Design the hollow shaft that links motor, gear and brake in a robot joint, turning at 3,430 rpm with 1.3 N m peak and 78 N thrust; a slow tube, 20.6 at its largest, passes through it. Measured rearward from the back of the front bearing (25 x 7), it carries a gear cam of 25 bore from -15 to -7 that must not creep forward, a magnet hub of 28.04 bore from 7.5 to 23.5, a second 25 x 7 bearing from 25, and behind that a brake hub of 25.02 bore that stops on the shaft's end at 39.4; all three hubs have 2 mm keyways in line. Rubber seal lips for 25 and 28 mm shafts run at -18 and 2.3 in grease, a slow flange stands at -21.8, and the yearly need is 1,200.

Two lips rub at up to 5 m/s (π × 0.028 × 57 rev/s), so the shaft needs hard, ground lands. 42CrMo4 can be induction hardened at the front end only, about 56 HRC, after turning and keyway milling.

- **Bore 21.** It clears the tube's largest diameter by 0.2 all round and leaves a 2 mm wall under the bearings.
- **Steps down to both ends.** The journals are 25.01 only over each bearing's own width. The neighbouring seats are 24.98, so a bearing is pressed for 7 mm and slides the rest.
- **Seal lands.** They are 24.9 and 28, each with a cone at 25° to the axis that opens the lip.
- **Stops.** A 31 collar, 1.5 wide, locates the magnet hub. A 23.9 groove takes a circlip in front of the cam.
- **Keyways.** They are 1.2 deep and leave about 0.8 over the bore at the thinnest place. The key force is only 1.3/0.0125 = 104 N.

Lands, journals and cam seat are ground in one holding, so they run true together.

CAD program (CadQuery, mm):

```python
"""Rotor shaft."""

from math import radians, tan
import cadquery as cq

EDGE, LEAD = 0.3, 0.5  # broken edge, lead-in chamfer
PILOT_PLAY = 0.02
PRESS = 0.02
RING_AT = 10
RING_L = 20.5
BRIM_T = 2.5
HOUSING_AT = RING_AT + RING_L + BRIM_T
CAM_AT = 13.5
CAM_HUB_L = 8
STATOR_STEP = 6
STACK_L = 12
MAGNET_L = 14
STATOR_AT = HOUSING_AT + STATOR_STEP
MAGNET_AT = STATOR_AT - (MAGNET_L - STACK_L) / 2
SHAFT_D, SHAFT_BORE, SHAFT_FRONT, SHAFT_END = 25, 21, 7.2, 67.9
SLIP_D, TIP_D, FRONT_LAND_D, SHOULDER_D, LAND_D, COLLAR_D, COLLAR_L, CONE = SHAFT_D - PILOT_PLAY, 22.5, 24.9, 27, 28, 31, 1.5, 25  # a cone of this angle leads each lip onto its land
BEARING_W = 7
JOURNAL_D = SHAFT_D + PRESS / 2
CLIP_GROOVE_D = 23.9
CLIP_GROOVE_W = 1.3
HUB_L = 16
REAR_BEARING_AT = 53.5
KEY_W = 2
KEY_L = 6
KEY_SINK = 1.2
FRONT_BEARING_AT = CAM_AT + CAM_HUB_L
SHOULDER_AT = FRONT_BEARING_AT + BEARING_W
HUB_AT = MAGNET_AT + MAGNET_L - HUB_L
WASHER_AT = REAR_BEARING_AT + BEARING_W
KEYS = ((SLIP_D, CAM_AT + CAM_HUB_L / 2), (LAND_D, HUB_AT + HUB_L / 2), (SLIP_D, (WASHER_AT + SHAFT_END) / 2))  # the shaft's diameter at each key, and the key's middle


def corners(profile):
    """A turned profile's corners (diameter, z) or (diameter, z, chamfer) as points (radius, z)."""
    points = [cq.Vector(c[0] / 2, c[1]) for c in profile]
    out = []
    for k, (corner, point) in enumerate(zip(profile, points)):
        sides = (points[k - 1], points[(k + 1) % len(points)])
        out += [point + (side - point).normalized() * corner[2] for side in sides] if len(corner) > 2 else [point]
    return [(p.x, p.y) for p in out]


def shaft_rounds():
    """The ground diameters and where each begins and ends, from the front bearing's shoulder."""
    stations = (SHAFT_FRONT, CAM_AT, FRONT_BEARING_AT, SHOULDER_AT, HUB_AT - COLLAR_L, HUB_AT, REAR_BEARING_AT, WASHER_AT, SHAFT_END)
    steps = zip((FRONT_LAND_D, SLIP_D, JOURNAL_D, LAND_D, None, LAND_D, JOURNAL_D, SLIP_D), stations, stations[1:])
    return [(d, front - SHOULDER_AT, rear - SHOULDER_AT) for d, front, rear in steps if d]


def shaft_profile(stock=0):
    """With stock, the small steps down from the journals are left to the grinder."""
    nose, pilot, front, land, seat, rear, end = ([(max(d, JOURNAL_D) + 2 * stock if stock else d, z) for z in span] for d, *span in shaft_rounds())
    cone = lambda tip, start: [(tip, start[1]), (start[0], start[1] + (start[0] - tip) / 2 / tan(radians(CONE)))]
    return [(SHAFT_BORE, nose[0][1], EDGE), *cone(TIP_D, nose[0]), nose[1], *pilot, *front, *cone(SHOULDER_D, land[0]), land[1], (COLLAR_D, land[1][1], EDGE), (COLLAR_D, seat[0][1], EDGE),
            seat[0], (*seat[1], LEAD + stock), *rear, end[0], (*end[1], EDGE + stock), (SHAFT_BORE, end[1][1], EDGE)]


shaft = cq.Workplane("XZ").polyline(corners(shaft_profile())).close().revolve(360, (0, 0, 0), (0, 1, 0))

clip_groove = (
    cq.Workplane("XY", origin=(0, 0, CAM_AT - SHOULDER_AT))
    .circle(COLLAR_D / 2)
    .circle(CLIP_GROOVE_D / 2)
    .extrude(-CLIP_GROOVE_W)
)
shaft = shaft.cut(clip_groove)

for d, z in KEYS:
    keyway = (
        cq.Workplane("YZ", origin=(d / 2 - KEY_SINK, 0, z - SHOULDER_AT))
        .slot2D(KEY_L, KEY_W, 90)  # DIN 6885 A 2 x 2
        .extrude(KEY_W)
    )
    shaft = shaft.cut(keyway)

result = shaft
```
